Wear liners, 40 mm thick, cover the inside of the crusher's side walls. What we need is the bolt that holds them; the largest liner weighs 320 kg and hangs on four.

The liner has a cast pocket, 56 mm wide and 80 mm high, which leaves 15 mm of metal under the bolt's head. Its hole is 34 mm. Then come the 60 mm wall with a 33 mm hole, a 22 mm spacer washer with a 31 mm bore, and an M30 self-locking nut about 35 mm high. Rock scrapes along the liner, so the head has to lie at least 8 mm below the new surface. One man tightens the nut from outside, with nobody in the chamber. Yearly need: 336.

One man outside means that the pocket must hold the head. A 50 mm square fits the 56 mm width, and since its diagonal is about 68 mm it can't turn. The play round the shank takes up the scatter between cast and drilled holes: 2 mm in the liner and 1.5 mm in the wall, so 3.5 mm any way. The extra height of the pocket adds nothing to that, since the liner's hole is round. At 15 mm high, the head lies 10 mm under the new surface.

The parts to be clamped add up to 15 + 60 + 22 + 35 = 132 mm, so the shank is 135 long and the nut is fully engaged. The thread covers the last 60 mm. It starts where the wall ends, so only plain shank lies in the wall, where a shifting liner would load it sideways.

I turn the bolt from heat-treated 42CrMo4 square bar, which gives the head its flats without forging. It is painted.

CAD program (OpenSCAD, mm):

```openscad
// Cheek bolt.

$fn = 96;

JAW_HEAD_R = 3;
CHEEK_BOLT_D = 30;
CHEEK_BOLT_LONG = 135;
CHEEK_HEAD = [50, 15];

module rounded_square(size, r) {
    offset(r = r)
        square(size - 2 * r, center = true);
}

module square_head_bolt(d, length, square, high) {
    r = d / 2;
    chamfer = 3;
    neck_r = 1.2;  // fillet under the head

    linear_extrude(height = high)
        rounded_square(square, JAW_HEAD_R);

    // shank, sunk 1 into the head
    rotate_extrude()
        polygon(concat(
            [[0, 1], [0, -length], [r - chamfer, -length], [r, chamfer - length]],
            [for (a = [180 : -7.5 : 90]) [r + neck_r + neck_r * cos(a), -neck_r + neck_r * sin(a)]],
            [[r + neck_r, 1]]
        ));
}

square_head_bolt(CHEEK_BOLT_D, CHEEK_BOLT_LONG, CHEEK_HEAD[0], CHEEK_HEAD[1]);
```
